Both ends of a nine-tooth stator need a cap that keeps the coils off the iron and holds them in shape while they are wound. There are two per motor, so 12,000 a year.

Datum: the stack's end face and axis.
- Teeth: 6.2 mm wide, tips reaching in to 15.25 mm radius, slot floors at 28 mm radius.
- Stack's edge: three notches 120° apart, in line with teeth, 2.2 mm wide, down to 29.1 mm radius.
- Slots: lined with 0.35 mm film, which stands 2.8 mm out of the stack close beside the teeth. A wedge shuts each slot behind the tooth tips and stands out 4.1 mm.
- Coils: 69 turns of 0.6 mm wire on each tooth, building up to 5 mm to each side. Wire keeps 3 mm from bare iron; the supply is 560 V.
- Rear end: a ring-shaped board rests 10.5 mm above the stack. It has 1.4 mm holes at 28.9 mm radius, at 0°, 120° and 200° from a notched tooth, anticlockwise as seen from the rear.
- Front end: a 61 mm bore round it, and a metal face 13 mm from the stack.

The winding may reach 130 °C.

The cap has to guide wire, insulate and locate a board, so it is moulded in PBT-GF30 V0, parted at the face that lies on the stack. One shape serves both ends.

A saddle 3.6 mm high covers each tooth, which keeps the wire beyond the 3 mm asked where it crosses the tooth. Where it goes down into the slot, the liner does that: the way over its edge to the iron is 2.8 + 0.35 = 3.15 mm. So the saddle is no wider than the tooth, and leaves the liner its place. Its top edges have a 0.8 mm radius for the wire to bend over. The saddles are cored from below to walls of about 1.5 mm, so they don't sink.

A lip 6.5 mm high at the tooth's tip and a ring wall 10.5 mm high outside keep the turns from slipping off. The board rests on the ring wall. Three small pegs there fit its holes, unevenly spaced so that it goes on one way only. With them the cap is 12 mm high and clears the metal at the front by 1 mm.

Three pegs below, 2.5 mm long, drop into the stack's notches and line the saddles up with the teeth.

The model, in CadQuery:

```python
"""Stator insulator."""

import math
import cadquery as cq

DRAFT = 1
SPIGOT_D = 61
TEETH = 9
TOOTH_W = 6.2
NOTCHES, NOTCH_W, NOTCH_R = 3, 2.2, 29.1
CAP_T, CAP_WALL, CAP_H, CAP_RING_R, CAP_LIP_H, CAP_PEG_L, CAP_GATE_R = 3.6, 1.3, 10.5, 28.25, 6.5, 2.5, 29.85
COIL_ROWS, COIL_BEND_R = [(17.8, 2), (25.9, 4.95), (26.1, 4.95), (27.25, 0.3)], 0.8  # radius and build of the winding there: 32 mm2, room for 73 turns, beside the needle's lane
RING_PEG_D = 1.2
RING_PEG_R = 28.9
BOARD_T = 1.6
TOOTH_ANGLES = [90 + 360 / TEETH * k for k in range(TEETH)]


def turned(point, degrees):
    c, s = math.cos(math.radians(degrees)), math.sin(math.radians(degrees))
    return point[0] * c - point[1] * s, point[0] * s + point[1] * c


def rounded(size, radius):
    return cq.Sketch().rect(*size).vertices().fillet(radius)


def drafted(sketch, at, z0, z1, angle=DRAFT):
    """A prism that has the sketch's size at z0 and narrows towards z1."""
    plane = cq.Plane(origin=(*at, z0), xDir=(1, 0, 0), normal=(0, 0, z1 - z0))
    return cq.Workplane(plane).placeSketch(sketch).extrude(abs(z1 - z0), taper=angle)


def spun(points):
    """A solid of revolution about z through corners (r, z)."""
    return cq.Workplane("XZ").polyline(points).close().revolve(360, (0, 0, 0), (0, 1, 0))


def about_z(body, angle):
    return body.rotate((0, 0, 0), (0, 0, 1), angle)


def saddle_core():
    """Pocket under the insulator's saddle, for an even wall."""
    near, far = COIL_ROWS[0][0], CAP_RING_R - 0.3
    return drafted(rounded((far - near, TOOTH_W - 2 * CAP_WALL - 0.4), 0.6), ((near + far) / 2, 0), 0, CAP_T - CAP_WALL - 0.3, 2)


def ring_pegs():
    return [turned((RING_PEG_R, 0), TOOTH_ANGLES[k]) for k in (0, 3, 5)]  # unevenly set, so that the ring fits one way


lean, lip_r = math.tan(math.radians(DRAFT)), COIL_ROWS[0][0] - CAP_WALL - 0.1
cap = spun([(CAP_RING_R - 0.2, 0), (SPIGOT_D / 2 - 0.3, 0), (SPIGOT_D / 2 - 0.33, CAP_WALL), (CAP_RING_R + CAP_WALL + CAP_H * lean, CAP_WALL),
            (CAP_RING_R + CAP_WALL, CAP_H), (CAP_RING_R, CAP_H)])

half = TOOTH_W / 2 - 0.01
saddle = (  # the wire runs over this
    cq.Workplane("YZ", origin=(lip_r + 0.5, 0, 0))
    .polyline([(-half, 0), (half, 0), (half - CAP_T * lean, CAP_T), (-half + CAP_T * lean, CAP_T)])
    .close()
    .extrude(CAP_RING_R - lip_r)
    .edges("|X")
    .edges(">Z")
    .fillet(COIL_BEND_R)
)
lip = drafted(rounded((CAP_WALL, TOOTH_W), 0.4), (lip_r + CAP_WALL / 2, 0), 0, CAP_LIP_H)
for angle in TOOTH_ANGLES:
    cap = cap.union(about_z(saddle, angle)).union(about_z(lip, angle))

core = saddle_core()
for angle in TOOTH_ANGLES:
    cap = cap.cut(about_z(core, angle))

notch_peg = drafted(rounded((0.9, NOTCH_W - 0.2), 0.3), (NOTCH_R + 0.55, 0), 0, -CAP_PEG_L)
for angle in TOOTH_ANGLES[:: TEETH // NOTCHES]:
    cap = cap.union(about_z(notch_peg, angle))

cap = cap.cut(drafted(rounded((16, 4), 0.5), (0, -CAP_GATE_R - 2), CAP_WALL, 0, 2))  # a flat for the gate's vestige

for x, y in ring_pegs():
    peg = cq.Solid.makeCone(RING_PEG_D / 2, RING_PEG_D / 2 - 0.04, BOARD_T - 0.1, pnt=cq.Vector(x, y, CAP_H))
    cap = cap.union(cq.Workplane(obj=peg))

result = cap
```
